- Keeps dust out of both fibre ports of an optical transceiver in shipping and storage; pulled out by two fingertips and put back many times.
- Datum: the module's front face.
- Ports: two, 4.69 mm square, 6.25 mm between centres, 9.9 mm deep.
- Below each square the port is also open for the connector's latch, down to 3.3 mm below the port's axis: 4.69 mm wide for the first 4.2 mm, then 2.6 mm wide to the port's end. From there it opens through the module's underside by a slot 2.6 mm wide, from the face to 6.2 mm behind it, and a window 4.69 mm wide, from 1.2 to 4.2 mm behind it.
- On each port's axis a metal barrel, 2.9 mm in diameter, starts 7.1 mm behind the face. It has a glass-fibre end inside that nothing may touch.
- The face round the ports is 17 mm wide and 9.9 mm high.
- It must stay in when the module is shaken, without a catch, and must not scratch plated metal.
- 100,000 a year.

Friction alone has to hold it, so I make it of soft EPDM rubber, pressed in one piece. Two prongs, 4.6 mm square and 8.5 mm long, enter the ports with slight play. Near the handle each carries a rib on both sides, 5.1 mm across in a 4.69 mm port. That interference of 0.4 mm gives the grip, over only half the length so that the plug still pulls out easily.

Each prong's end is bored 3.0 mm wide and 6 mm deep. It slips 1.4 mm over the barrel and caps it, and the bore's floor stays well away from the fibre end.

The handle is 13.6 x 5.4 mm and stands out 4.5 mm. It covers both square openings and stops on the face. Two pockets core it to walls of 1.2 to 1.9 mm, so that the rubber cures more evenly.

Square prongs alone wouldn't keep dust out of the ports: the latch openings reach 3.3 mm below the axis, the squares only 2.3 mm and the handle 2.7 mm. Only the caps, with a gap of 0.05 mm round the barrels, would then keep dust off the fibre ends. So each prong has a tongue on its underside that reaches 3.2 mm below the axis, 4.6 mm wide for the first 4.1 mm and 2.5 mm wide from there to the prong's end. It fills the latch opening to within 0.1 mm, and the caps stay as a second guard behind that gap. The plug goes in only one way up, tongues down.

The part in FreeCAD (millimetres):

```python
"""Dust plug. Handle below z = 0, prongs above."""

import math

import FreeCAD as App
import Part
from FreeCAD import Vector

PLAY = 0.05
DRAFT = 2
PORT_Y = 6.25 / 2
BARREL_D = 2.9
PLUG_L = 4.5
PLUG_W = 13.6
PLUG_H = 5.4
PRONG, PRONG_L, RIB, RIB_W, CAP_L, PLUG_WALL = 4.6, 8.5, 0.25, 1.2, 6, 1.2
TONGUE_REACH, TONGUE_W, TONGUE_ROOT_L = 3.2, 2.5, 4.1  # reach from the port's axis; the root is as wide as the prong
BOTH = (-1, 1)

ports = [Vector(side * PORT_Y, 0, 0) for side in BOTH]


def at_ports(shape):
    return [shape.translated(port) for port in ports]


def fillet_upright(shape, radius):
    edges = [e for e in shape.Edges if e.BoundBox.ZLength > 1]
    return shape.makeFillet(radius, edges)


def chamfer_top(shape, size):
    top = shape.BoundBox.ZMax
    edges = [e for e in shape.Edges if e.CenterOfMass.z > top - 0.01]
    return shape.makeChamfer(size, edges)


plug = Part.makeBox(PLUG_W, PLUG_H, PLUG_L, Vector(-PLUG_W / 2, -PLUG_H / 2, -PLUG_L))
plug = fillet_upright(plug, 0.3)

prong = Part.makeBox(PRONG, PRONG, PRONG_L, Vector(-PRONG / 2, -PRONG / 2, 0))
prongs = at_ports(chamfer_top(fillet_upright(prong, 0.5), 0.25))

# tongues that fill the latch openings, on the module's underside (-y)
tongue = Part.makeBox(TONGUE_W, TONGUE_REACH, PRONG_L, Vector(-TONGUE_W / 2, -TONGUE_REACH, 0))
tongues = at_ports(chamfer_top(tongue, 0.25))
tongue_roots = at_ports(
    Part.makeBox(PRONG, TONGUE_REACH, TONGUE_ROOT_L, Vector(-PRONG / 2, -TONGUE_REACH, 0))
)

# ribs that grip the ports' sides
rib_r = RIB_W / 2
rib_end = PRONG / 2 + RIB
rib_x = rib_end - rib_r
rib_profile = Part.Wire([
    Part.LineSegment(Vector(-rib_x, -rib_r, 0), Vector(rib_x, -rib_r, 0)).toShape(),
    Part.Arc(Vector(rib_x, -rib_r, 0), Vector(rib_end, 0, 0), Vector(rib_x, rib_r, 0)).toShape(),
    Part.LineSegment(Vector(rib_x, rib_r, 0), Vector(-rib_x, rib_r, 0)).toShape(),
    Part.Arc(Vector(-rib_x, rib_r, 0), Vector(-rib_end, 0, 0), Vector(-rib_x, -rib_r, 0)).toShape(),
])
ribs = at_ports(Part.Face(rib_profile).extrude(Vector(0, 0, PRONG_L / 2)))

# caps over the barrels
caps = at_ports(Part.makeCylinder(BARREL_D / 2 + PLAY, CAP_L, Vector(0, 0, PRONG_L - CAP_L)))

# cored handle
core_r = 0.6
core_l = PLUG_L - PLUG_WALL
core_x = PRONG / 2
core_y = PLUG_H / 2 - PLUG_WALL
narrowing = core_l * math.tan(math.radians(DRAFT))
corner_x = core_x - core_r
corner_y = core_y - core_r
z0, z1 = -PLUG_L, -PLUG_WALL

# the drafted long sides, the drafted short sides, then a quarter cone in each corner
core_long = Part.Face(Part.makePolygon([
    Vector(-corner_x, -core_y, z0),
    Vector(-corner_x, core_y, z0),
    Vector(-corner_x, core_y - narrowing, z1),
    Vector(-corner_x, -core_y + narrowing, z1),
    Vector(-corner_x, -core_y, z0),
])).extrude(Vector(2 * corner_x, 0, 0))
core_short = Part.Face(Part.makePolygon([
    Vector(-core_x, -corner_y, z0),
    Vector(core_x, -corner_y, z0),
    Vector(core_x - narrowing, -corner_y, z1),
    Vector(-core_x + narrowing, -corner_y, z1),
    Vector(-core_x, -corner_y, z0),
])).extrude(Vector(0, 2 * corner_y, 0))
core_corners = []
for sx, sy, angle in ((1, 1, 0), (-1, 1, 90), (-1, -1, 180), (1, -1, 270)):
    corner = Part.makeCone(core_r, core_r - narrowing, core_l, Vector(0, 0, z0), Vector(0, 0, 1), 90)
    corner.rotate(Vector(0, 0, 0), Vector(0, 0, 1), angle)
    core_corners.append(corner.translated(Vector(sx * corner_x, sy * corner_y, 0)))
cores = at_ports(core_long.multiFuse([core_short] + core_corners).removeSplitter())

result = plug.multiFuse(prongs + tongues + tongue_roots + ribs).removeSplitter()
for hollow in caps + cores:
    result = result.cut(hollow)
result = result.removeSplitter()
Part.show(result)
```
